When a gripper's finger is taken off and put back, it must return within 0.1 mm, and this small part locates it at each of its two screws. It sits half in the jaw, in a 4 mm H7 seat 2 mm deep, and half in the finger, in a 4 mm H9 seat 2 mm deep on the same axis; an M2.5 screw passes through it and pulls the two faces together. The finger's grip of up to 160 N may fall on two of them as a side load, and 4,000 are used each year.

A plain ring round the screw locates the finger without taking any extra room. I turn it from 100Cr6, harden it and grind the outside, so that repeated changes do not wear it.

The outside is 3.98 mm, ground to +0/-0.008 mm. With the seats at their largest, the clearances add up to 0.032 + 0.05 = 0.082 mm, and the sleeve's own tolerance, which counts in both seats, brings them to 0.098 mm.

That alone keeps the 0.1 mm at the screws, but not at the finger's tip. The screws are 8 mm apart and the tip lies 15.2 mm from the middle between them, so the finger can turn on its sleeves and the tip can return up to 0.098 x 15.2 / 4 = 0.37 mm off sideways. Closer sleeves alone don't cure this. So the fitting instructions say that the tip is pressed toward the gripper's labelled side each time, the first time included, and held there while the screws are tightened. The play is then always taken up the same way, and the same sleeves bring the tip back to the same place. New sleeves may differ by 0.008 mm in each of the two seats, which moves the tip by at most 0.016 x 15.2 / 8 = 0.03 mm sideways. A fitter who skips the pressing can still be 0.37 mm off.

It is 3.6 mm long in seats that add up to 4 mm. The 0.4 mm left over makes sure that jaw and finger meet on their faces and the sleeve is never clamped. The 2.7 mm bore clears the screw and leaves 0.64 mm of wall. Chamfers of 0.3 mm at both ends lead it into either seat.

CAD program (build123d, mm):

```python
"""Finger sleeve."""

from build123d import *

LEAD_IN = 0.3
FINGER_SEAT_D = 4
SLEEVE_L, SLEEVE_PLAY, SLEEVE_BORE = 3.6, 0.02, {4: 2.7, 5: 3.2}  # the play is taken up in fitting: finger tip pressed toward the labelled side
size = FINGER_SEAT_D

with BuildPart() as sleeve:
    Cylinder((size - SLEEVE_PLAY) / 2, SLEEVE_L)
    chamfer(sleeve.edges().filter_by(GeomType.CIRCLE), LEAD_IN)
    Hole(SLEEVE_BORE[size] / 2)

result = sleeve.part
```
